The carrier joins a sprung drive unit to its two guide posts; 300 a year. Origin: swivel axis, top face; x right, y rearward, mm.

From below come the swivel housing (63.9 spigot, four M5 threads on an 80 circle at 45°) and, at y ±194, two guide sleeves (39.95 spigot, four 5.5 holes on a 52 circle at 45°).

On top sit:
- a lifting hook, 28 wide, y −53 to −19, M6 screws at x 63, y −27 and −44
- 8 mm stop dowels at x ±38, y 14
- an encoder head, M3 at (−38.1, −30.1) and (−45.1, −17.9)
- a cable saddle, M3 at x ±19, y −100
- cable clamps 12 x 34, M3 at x ±72, y −151 and −177

With the unit raised, 735 N lifts the hook at x 72, and a spring pushes each sleeve down with 260 N. Towing, it is 193 N, and the posts add 24 N m at each sleeve. Indoor, dusty.

All the neighbours meet one flat face or the other, so the carrier is a flat plate: laser cut, then bored, reamed and tapped. No bend or weld can pull the two sleeve holes out of square.

It is a strip 56 wide and 440 long that swells to a 96 mm disc round the 64 mm hole. Small wings carry the hook, the encoder head and the clamps.

The highest bending stress is at the stop dowels, where the ring and the two holes leave 18 mm of width. With the unit raised, 260 N at 180 mm bends it with 47 N m. At 10 mm thick that is about 155 MPa, and the hook adds twist, so I take S355. Towing gives 61 N m ahead of the axis, where 32 mm of width takes it at 115 MPa.

The sleeve holes are reamed to 40 and chamfered below, where the sleeves enter. The housing's screws are countersunk. Zinc plating protects it.

CAD program (build123d, mm):

```python
"""Carrier. Top face on z = 0."""

import math
from build123d import *

UP = (0, 0, 1)
DOWN = (0, 0, -1)
AFT = (0, 1, 0)
RIGHT = (1, 0, 0)
SIDES = (-1, 1)  # left, right
CLEAR = {3: 3.4, 4: 4.5, 5: 5.5, 6: 6.6}
SINK = {4: 9, 5: 11.2, 6: 13.5}  # countersinks for ISO 10642
LEAD_IN = 0.5
DOWEL_PRESS = 0.02
POST_Y = 194
CARRIER_T = 10
CARRIER_HALF = 28
CARRIER_R = 48
CARRIER_END = 26
SLEEVE_D = 40
SLEEVE_PCD = 52
BUFFER_D = 16
BUFFER_PIN = 8
BUFFER_X = 38
FINGER_W = 12
BUFFER_Y = (BUFFER_D + FINGER_W) / 2
ENCODER_WAY = 210
READ_HEAD_SCREWS = [(48, s * 7) for s in SIDES]
SADDLE_Y = -100
SADDLE_SCREWS = 38
CLAMP_X, CLAMP_Y, CLAMP, CLAMP_SCREWS = 72, -164, (12, 34, 10), 26  # the cables leave the carrier here, outside the unit's swing
HOOK_X = (49, 77)
HOOK_Y = (-53, -19)
HOOK_SCREWS = [(sum(HOOK_X) / 2, y) for y in (-27, -44)]
HOUSING_SPIGOT = 64
HOUSING_PCD = 80


def at(x, y, z, up=UP, along=None):
    """A place whose z points along up."""
    return Location(Plane((x, y, z), x_dir=along or (AFT if abs(up[0]) == 1 else RIGHT), z_dir=up))


def pair(apart, x=0, y=0):
    return [(x + s * apart / 2, y) for s in SIDES]


def ring_of(pcd, count, start=0):
    return [(pcd / 2 * math.cos(a), pcd / 2 * math.sin(a)) for a in (math.radians(start + 360 * k / count) for k in range(count))]


def patch(x0, x1, y0, y1, radius=0, mode=Mode.ADD):
    """A rectangle between two x and two y."""
    with Locations(((x0 + x1) / 2, (y0 + y1) / 2)):
        if radius:
            RectangleRounded(abs(x1 - x0), abs(y1 - y0), radius, mode=mode)
        else:
            Rectangle(abs(x1 - x0), abs(y1 - y0), mode=mode)


def holes(d, places, depth=None):
    with Locations(*places):
        Hole(d / 2, depth)


def sunk_holes(m, places, depth=None):
    with Locations(*places):
        CounterSinkHole(CLEAR[m] / 2, SINK[m] / 2, depth, counter_sink_angle=90)


def reamed_holes(d, places, depth=None):
    with Locations(*places):
        CounterSinkHole(d / 2, d / 2 + LEAD_IN, depth, counter_sink_angle=90)


SLEEVE_SCREWS = [(x, y + s * POST_Y) for s in SIDES for x, y in ring_of(SLEEVE_PCD, 4, 45)]
CLAMP_HOLES = [(s * CLAMP_X, CLAMP_Y + way * CLAMP_SCREWS / 2) for s in SIDES for way in SIDES]

wing = CLAMP_X + CLAMP[0] / 2
with BuildPart() as carrier:
    with BuildSketch():
        patch(-CARRIER_HALF, CARRIER_HALF, -POST_Y - CARRIER_END, POST_Y + CARRIER_END, 4)
        Circle(CARRIER_R)
        patch(0, HOOK_X[1] + 3, HOOK_Y[0] - 4, HOOK_Y[1], 4)  # wing for the lift hook
        patch(-52, 0, -38, -10, 4)  # wing for the encoder's read head
        patch(-wing, wing, CLAMP_Y - CLAMP[1] / 2 - 1, CLAMP_Y + CLAMP[1] / 2 + 1, 4)  # wings for the cable clamps
    extrude(amount=-CARRIER_T)
    holes(HOUSING_SPIGOT, [(0, 0)])
    reamed_holes(SLEEVE_D, [at(0, s * POST_Y, -CARRIER_T, DOWN) for s in SIDES])
    holes(5, SLEEVE_SCREWS)
    sunk_holes(5, ring_of(HOUSING_PCD, 4, 45))
    holes(6, HOOK_SCREWS)
    reamed_holes(BUFFER_PIN - DOWEL_PRESS, [(s * BUFFER_X, BUFFER_Y) for s in SIDES])
    holes(3, pair(SADDLE_SCREWS, y=SADDLE_Y) + CLAMP_HOLES + [Vector(p).rotate(Axis.Z, ENCODER_WAY) for p in READ_HEAD_SCREWS])

result = carrier.part
```
